A fork with two cheeks carries the gripper of a palletizing arm on a 50 mm shaft, and a nut on the shaft's end must clamp the inner rings of the wrist bearings without drawing the cheeks together. This part fills the way from bearing to nut: measured from the wrist's middle, the inner ring, of a 32010 X taper roller bearing with its small end outward, ends at 50 mm, a lip seal for a 60 mm track sits at 59 to 67, and the cheek, bored 60 H7, reaches from 78 to 150, with the 70 mm nut outside it. In a hard stop up to 12 kN passes across it from cheek to shaft; the wrist swings slowly in dust, and 40 are made a year.

The nut's force has to bypass the cheek, so the part is a sleeve that slides in the cheek's bore and stands out beyond it. From the bearing at 50 mm to 1 mm past the cheek makes 101 mm. The nut then bears on the sleeve alone, and the fork isn't bent. At the bearing the sleeve is turned down to 56 mm over 5 mm: beside the cage, a 32010 X allows no more against the small end of its inner ring, and at its full 59.98 mm the sleeve would be 3.98 mm too wide and could press on the cage. With the 1 mm chamfer at the step, the full width begins 6 mm from the bearing, 3 mm short of the seal.

The outside is 59.98 mm, which slides in the 60 bore and also serves as the seal's track. As turned from soft C45 it would not serve for long: dust under the lip wears a groove, and turning marks can carry grease out. So a band from 8 to 18 mm from the bearing end is induction hardened to 55 HRC before the bore is finished. The outside is then ground to 60 g6 (59.971 to 59.990 mm), and the band is plunge ground, which leaves no lead, to Ra 0.2 to 0.8. In the cheek's 60 H7 the sleeve has 0.010 to 0.059 mm of play. The bore is 50.04 mm, so it passes over the shaft. The wall of 5 mm follows from these two; at the bearing 3 mm are left. Over the cheek's 72 mm, 12 kN presses with 12,000 / (72 × 50) = 3.3 MPa, which plain C45 carries easily.

It is turned from tube, which leaves little to bore out. It goes in with its bearing end first, and a chamfer of 1 mm at the step helps it into the cheek and through the seal's lip; the one at the nut's end only breaks the edge.

The model, in FreeCAD:

```python
"""Wrist bush. z = 0 is its end at the bearing, 50 mm from the wrist's middle, and z runs outward to the nut."""

import FreeCAD as App
import Part
from FreeCAD import Vector

PLAY = 0.02
WRIST_BEARING, WRIST_SEAL = (50, 80, 20), (60, 72, 8)
WRIST_EYE = 60
CHEEK_OUT = 150
WRIST_CAP_IN = 10
BUSH_PROUD = 1  # the wrist's nut bears on a bush that slides in its cheek, so it clamps the bearings and doesn't bend the fork
BUSH_NECK = (56, 5)  # its width and length at the bearing, where it has to clear the cage


def ring_profile(bore, outside, length, edge=0.6):
    r, big = bore / 2, outside / 2
    return [(r + edge, 0), (big - edge, 0), (big, edge), (big, length - edge), (big - edge, length), (r + edge, length), (r, length - edge), (r, edge)]


# The outside is ground to 60 g6; from z = 8 to 18 it is the seal's track, hardened to 55 HRC and plunge ground.
WRIST_BUSH = ring_profile(WRIST_BEARING[0] + 0.04, WRIST_SEAL[0] - PLAY, CHEEK_OUT + BUSH_PROUD - WRIST_EYE + WRIST_CAP_IN, 1)
WRIST_BUSH[1:3] = [(BUSH_NECK[0] / 2, 0), (BUSH_NECK[0] / 2, BUSH_NECK[1]), *((r, z + BUSH_NECK[1]) for r, z in WRIST_BUSH[1:3])]  # the chamfer moves to the step

profile = Part.makePolygon([Vector(r, 0, z) for r, z in WRIST_BUSH + WRIST_BUSH[:1]])
result = Part.Face(profile).revolve(Vector(0, 0, 0), Vector(0, 0, 1), 360)
Part.show(result)
```
